Two leaf chains lift the fork carriage of a pallet stacker. Each ends in a threaded anchor, and this part ties one anchor to the carriage's upright plate.

- Datum: the plate's rear face. The anchor's axis is vertical, 32 behind it.
- Anchor: M14 stud with a nut above and below, 21 across flats. Turning the nuts sets the chain's length.
- Pull: 8.5 kN upward, from half of 1,600 kg and of the carriage's own weight.
- A round collar on the lift cylinder, 50 in radius, moves past. Its centre is 69 behind the plate and 68 to one side of the anchor.
- Quantity: 2,000 a year.

The chain pulls at a short distance from a flat plate, so a small shelf is enough: S355, laser cut, drilled and welded on by its straight end.

Thickness settles the strength. At the weld the pull bends the lug by 8.5 kN x 32 = 272 Nm. With 36 x 20 of section that is 272,000 / 2,400 = 113 MPa, a third of yield. At 10 thick it would be 453 MPa, and the lug would bend.

The width of 36 supports the nut with 6 to spare beyond its corners. The lug reaches 49 out, 17 past the anchor's axis. Its outer corners are rounded to 12, which keeps the nearer one more than 7 from the passing collar.

The hole is 14.5, so the stud slides through freely while the nuts adjust the chain.

The model, in CadQuery:

```python
"""Carriage lug."""

import cadquery as cq

CLEAR = {3: 3.4, 4: 4.5, 5: 5.5, 6: 6.6, 8: 9, 10: 11, 12: 13.5, 14: 14.5, 16: 17.5, 20: 21}
STAGGER = 18
OUTER_DEEP = 110
OUTER_BACK = 200
OUTER_X = OUTER_BACK - OUTER_DEEP / 2
INNER_X = OUTER_X - 2 * STAGGER
LUG_T = 20
CHAIN_R = 37
CARRIAGE_T = 40

reach = INNER_X - CHAIN_R - CARRIAGE_T
rim = 17
wide = 36

lug = (
    cq.Workplane("XY")
    .box(reach + rim, wide, LUG_T, centered=(False, True, False))
    .edges("|Z and >X")
    .fillet(12)
    .faces(">Z")
    .workplane(origin=(reach, 0, 0))
    .hole(CLEAR[14])
)

result = lug
```
